A spraying robot's lid opens by 50 degrees on two gas springs. The springs must not be the end stop, so a link beside each one has to end the swing.

Requirements:
- It shares two 8 mm pins with the gas spring, one on the lid and one on the frame. They are 311.4 mm apart with the lid shut and 494.3 mm apart at the end of the swing. The gas spring is fully extended at 495 mm.
- Between those positions it must not resist the lid.
- The load is a pull only, up to 1 kN when the lid is thrown open.
- Along each pin, 3 mm is free beside the gas spring's eye and its spacer.
- It rubs on the pin at every opening, in air with fertiliser mist.
- The robot has two, so 40 are made a year.

Only a pull has to be carried, so a flat strip with a slot is enough. One end has a round hole for the lid's pin; the frame's pin runs in the slot. A folding two-link stay would need another joint and more than the 3 mm of room.

The slot's far end stops the pin at about 492 mm. Its near end lies 5 mm short of the shut position, so the lid closes freely. Hole and slot are 8.5 mm wide for the 8 mm pins.

Gas springs commonly vary by 2 mm either way in length, so a short one runs out at 493 mm. A slot for the full 50 degrees would stop the pin at about 494.5 mm, and that spring would still be the end stop. The far end therefore lies 2.5 mm further in, which stops the lid 1 mm before the shortest spring runs out.

The lid then opens by 49.4 degrees, 0.6 short of the brief. No stay can give the full 50 with a spring that ends at 493 mm. It would take a gas spring 2.5 mm longer, and a slot longer by as much; that choice is the lead engineer's.

The right gas spring also has a locking tube, which tips in under the cylinder in the last 4 mm of the stroke and holds the lid open. A 495 mm spring has 3 mm left when the stay stops the lid, so it locks. One that is 2 mm too long has 5 mm left, and may not. At assembly each lid must therefore be opened and seen to lock; if it doesn't, the right spring is changed for a shorter one.

I laser-cut it from 2 mm stainless steel 304, which leaves 1 mm of play on the pin. Paint would soon rub off in the slot, and bare stainless needs none. The strip is 22 mm wide, so 13.5 x 2 mm remains beside the slot, and 1 kN pulls it to 37 MPa.

The model, in build123d:

```python
"""Lid stay."""

import math
from build123d import *

CUT = Mode.SUBTRACT
BAND_L = 1750
BAND_TOP = 1025
LID_TOP, LID_FLAT, LID_BASE = 1115, (1390, 1430), (1740, 1490)
SEAL_T = 6
SEAL_SQUEEZE = 2.2
LID_FOOT = BAND_TOP + SEAL_T - SEAL_SQUEEZE
LID_H = LID_TOP - LID_FOOT - 1.5
END_SLOPE, SIDE_SLOPE = (math.degrees(math.atan2(LID_H, (base - flat) / 2)) for base, flat in zip(LID_BASE, LID_FLAT))
HINGE_D = 10
HINGE_X = -BAND_L / 2 - HINGE_D / 2
HINGE_Z = LID_TOP + (HINGE_X + LID_FLAT[0] / 2) * math.tan(math.radians(END_SLOPE)) + HINGE_D / 2 / math.cos(math.radians(END_SLOPE))
STRUT_FOOT = (-680, 937)
STRUT_HEAD = (-398, 1069)
LID_SWING = 50
STRUT_SHUT = math.dist(STRUT_FOOT, STRUT_HEAD)
STRUT_OPEN = math.dist(STRUT_FOOT, tuple(Vector(HINGE_X, HINGE_Z) + (Vector(STRUT_HEAD) - Vector(HINGE_X, HINGE_Z)).rotate(Axis.Z, LID_SWING))[:2])
STAY_W = 22
STAY_T = 2
STAY_SLOT = 8.5
PIN_D = 8
STAY_EARLY = 2.5  # ends the swing before a gas spring that is 2 short runs out

near, far = STRUT_SHUT - 5, STRUT_OPEN - (STAY_SLOT - PIN_D) / 2 - STAY_EARLY
with BuildPart() as stay:  # its pivot is the origin
    with BuildSketch():
        with Locations((STRUT_OPEN / 2, 0)):
            SlotCenterToCenter(STRUT_OPEN, STAY_W)
        with Locations(((near + far) / 2, 0)):
            SlotCenterToCenter(far - near, STAY_SLOT, mode=CUT)
        Circle(STAY_SLOT / 2, mode=CUT)
    extrude(amount=STAY_T / 2, both=True)

result = stay.part
```
